One side of a gantry runs on a shelf along a machine's left wall. This part ties the shelf to the welded frame and lets the fitter level it.

Datum: the frame's inner face, the middle of its length, and the shelf's underside.

- Frame: two steel bars with M6 threads at -247, -42, 163 and 368 mm, in rows 26 and 82 mm below the shelf. Their height may be out by 5 mm.
- Posts stand 400 mm either side of the middle.
- Shelf: 19 mm thick, rests on this part. Its M6 screws come down 7.9 mm from the frame's face, at -270, -60, 150 and 330 mm.
- Six brackets under the shelf, at -215 mm and every 105 mm on, each with an M5 thread 30 mm down, facing the frame.
- From 350 mm on, a cable duct passes 16.3 mm from the frame's face.
- Load: 350 N down and 80 N m tipping away from the wall.
- 60 a year.

Everything meets this part on flat faces, so a length of extruded aluminium bar will do: 101.6 x 15.9 mm, sawn to 796 mm, which leaves 2 mm to each post. The mill only slots and drills it, and it is anodised.

The frame's threads may be 5 mm out, so the eight M6 holes are upright slots with 12 mm between centres, 6 mm either way. Their heads are sunk 6.5 mm, because the duct passes less than 0.5 mm in front of the plate.

If the plate tips about its lower edge, the upper row is 76 mm away and takes about 1.05 kN, or 263 N a screw. M6 is ample, and friction under eight of them holds 350 N in the slots.

The thickness lets M6 threads enter the top edge with almost 5 mm of metal on each side; they are 14 mm deep. The brackets' M5 screws come from the back, sunk 5.5 mm so that the plate lies flat on the frame. They go in before the plate is hung.

The model, in build123d:

```python
"""Wall plate.

The origin lies on the frame's inner face, at the middle of its length and level with the shelf's top, 19.05 mm above the shelf's underside.
x points into the machine, y to its rear and z up.
"""

from functools import cache
from build123d import *

UP = (0, 0, 1)
DOWN = (0, 0, -1)
LEFT = (-1, 0, 0)
RIGHT = (1, 0, 0)
PITCH = {3: 0.5, 4: 0.7, 5: 0.8, 6: 1, 8: 1.25, 10: 1.5, 12: 1.75, 16: 2}
CORE = {3: 2.5, 4: 3.3, 5: 4.2, 6: 5, 8: 6.8, 10: 8.5, 12: 10.2, 16: 14}
CLEAR = {3: 3.4, 4: 4.5, 5: 5.5, 6: 6.6, 8: 9}
COUNTERBORE = {3: 6.5, 4: 8, 5: 9.5, 6: 11}
SINK = {3: 3.5, 4: 4.5, 5: 5.5, 6: 6.5}
BEARER_HOLES = (-247, -42, 163, 368)
SHELF_T = 19.05
WALL_PLATE_H = 101.6
BAR_T = 15.875
BAR_HALF = 398
SHELF_SCREWS, WALL_ROWS = (-270, -60, 150, 330), (-101, -45)
GUSSET_SCREW = (14, 30)
GUSSETS = [-215 + 105 * k for k in range(6)]
LEVEL_SLOT = 12


def both(v):
    return (-v, v)


def grid(xs, ys, zs):
    """Points at every x, y and z; a single number stands for a list of one."""
    xs, ys, zs = (v if isinstance(v, (list, tuple)) else [v] for v in (xs, ys, zs))
    return [(x, y, z) for x in xs for y in ys for z in zs]


def facing(point, way):
    """A place at the point whose z points the given way."""
    return Plane(point, z_dir=way).location


def block(xs, ys, zs, mode=Mode.ADD):
    with Locations(tuple(sum(v) / 2 for v in (xs, ys, zs))):
        Box(*(abs(v[1] - v[0]) for v in (xs, ys, zs)), mode=mode)


def pegs(points, way, d, length, mode=Mode.ADD):
    with Locations(*[facing(p, way) for p in points]):
        Cylinder(d / 2, length, align=(Align.CENTER, Align.CENTER, Align.MIN), mode=mode)


def holes(points, into, d, depth):
    pegs(points, into, d, depth, Mode.SUBTRACT)


def tapped(points, into, size, depth):
    """Blind threads; the tap drill runs on for three pitches."""
    holes(points, into, size, depth)
    holes(points, into, CORE[size], depth + 3 * PITCH[size])


def counterbored(points, into, size, through, sink=None):
    holes(points, into, CLEAR[size], through)
    holes(points, into, COUNTERBORE[size], sink or SINK[size])


def levelling_slots(points, into, size, through):
    """Upright, and counterbored."""
    for width, depth in ((CLEAR[size], through), (COUNTERBORE[size], SINK[size])):
        with BuildSketch(*[Plane(p, x_dir=UP, z_dir=into) for p in points]) as sketch:
            SlotCenterToCenter(LEVEL_SLOT, width)
        extrude(sketch.sketch, amount=depth, mode=Mode.SUBTRACT)


def at_z(points, z):
    return [(x, y, z) for x, y, _ in points]


SHELF_TOP_SCREWS = grid(BAR_T / 2, SHELF_SCREWS, 0)
GUSSET_BACK_SCREWS = grid(0, GUSSETS, -SHELF_T - GUSSET_SCREW[1])
WALL_SCREWS = grid(BAR_T, BEARER_HOLES, WALL_ROWS)


@cache
def make_wall_plate():
    with BuildPart() as plate:
        block((0, BAR_T), both(BAR_HALF), (-SHELF_T - WALL_PLATE_H, -SHELF_T))
        levelling_slots(WALL_SCREWS, LEFT, 6, BAR_T)
        counterbored(GUSSET_BACK_SCREWS, RIGHT, 5, BAR_T)
        tapped(at_z(SHELF_TOP_SCREWS, -SHELF_T), DOWN, 6, 14)
    return plate.part


result = make_wall_plate()
```
